- Job: hold a drone's arm tube between two body plates, at the outer of its two supports.
- Datum: the tube's centre line. The tube is a carbon octagon 20 mm wide and 30 mm high, with corners cut by 4.5 mm and rounded by 2.5 mm. It runs right through.
- The plates' inner faces lie 20 mm above and below. Each has two 3.4 mm holes, 14.5 mm to either side of the centre line, for M3 screws that reach in 7 mm from below and 6 mm from above.
- Worst load: 1.2 kN upward from the tube, in a hard landing.
- The tube must not turn or slide.
- 400 a year, outdoors.

A ring round the tube does the whole job, if it fills the 40 mm between the plates. It is 36 mm wide and 8 mm thick, milled from 6061-T6 plate. At 1.2 kN it bears on the tube with 1,200 / (20 × 8) = 7.5 MPa, which does not trouble a thin carbon wall.

A clamp would squeeze that wall and need screws of its own, so the tube is bonded in. The opening is an octagon with 0.1 mm all round for glue, and a 0.4 mm chamfer at one mouth leads the tube in. The flats stop it from turning even before the glue has set.

The four M3 threads are 8.5 mm deep, more than either screw reaches. Between thread and tube stay 2.9 mm of metal, and 2 mm outside. The profile is cut through in one clamping; the threads take two more, from top and bottom.

The model, in FreeCAD:

```python
"""Root block."""

import math
import FreeCAD as App
import Part
from FreeCAD import Vector

PITCH = {2: 0.4, 3: 0.5, 4: 0.7, 5: 0.8, 6: 1, 10: 1}
LEAD_IN = 0.4
TUBE_W, TUBE_H, TUBE_CORNER, TUBE_R = 20, 30, 4.5, 2.5
BOND = 0.1
BAY = 20
BLOCK_W = 36
BLOCK_T = 8
BLOCK_BOLTS = 14.5
BLOCK_THREAD = 8.5


def corners(x, y, z=0):
    return [(a * x, b * y, z) for a in (-1, 1) for b in (-1, 1)]


def bore(at, way, d, depth):
    return Part.makeCylinder(d / 2, depth, Vector(*at), Vector(*way))


def tap(at, way, d, depth):
    """A blind thread, with its core hole three pitches deeper."""
    return bore(at, way, d, depth).fuse(bore(at, way, d - PITCH[d], depth + 3 * PITCH[d]))


def whole(half):
    """An outline from its right half."""
    return half + [(-p[0], *p[1:]) for p in half[::-1]]


def across(x, points, radius, length):
    """Extrudes an outline in y and z along x, with its corners rounded by radius."""
    wire = Part.makePolygon([Vector(x, y, z) for y, z in points + points[:1]])
    prism = Part.Face(wire).extrude(Vector(length, 0, 0))
    return prism.makeFillet(radius, [e for e in prism.Edges if e.BoundBox.XLength > length / 2])


def octagon(grow=0):
    w, h, c = TUBE_W / 2 + grow, TUBE_H / 2 + grow, TUBE_CORNER + grow * (2 - math.sqrt(2))
    return whole([(w - c, -h), (w, c - h), (w, h - c), (w - c, h)])


def pad(x, y):
    return whole([(x / 2, -y / 2), (x / 2, y / 2)])


BLOCK_HOLES = [((0, y, side * BAY), (0, 0, -side)) for y, side, _ in corners(BLOCK_BOLTS, 1)]


def make_root_block():
    """It is bonded on a root tube, and screwed to floor and deck."""
    ring = across(-BLOCK_T / 2, pad(BLOCK_W, 2 * BAY), 1, BLOCK_T)
    ring = ring.cut(across(-BLOCK_T / 2, octagon(BOND), TUBE_R + BOND, BLOCK_T))
    mouth = [
        e for e in ring.Edges
        if e.CenterOfMass.x > BLOCK_T / 2 - 0.01
        and abs(e.CenterOfMass.y) < TUBE_W / 2 + 1
        and abs(e.CenterOfMass.z) < TUBE_H / 2 + 1
    ]
    ring = ring.makeChamfer(LEAD_IN, mouth)
    for at, way in BLOCK_HOLES:
        ring = ring.cut(tap(at, way, 3, BLOCK_THREAD))
    return ring


result = make_root_block()
Part.show(result)
```
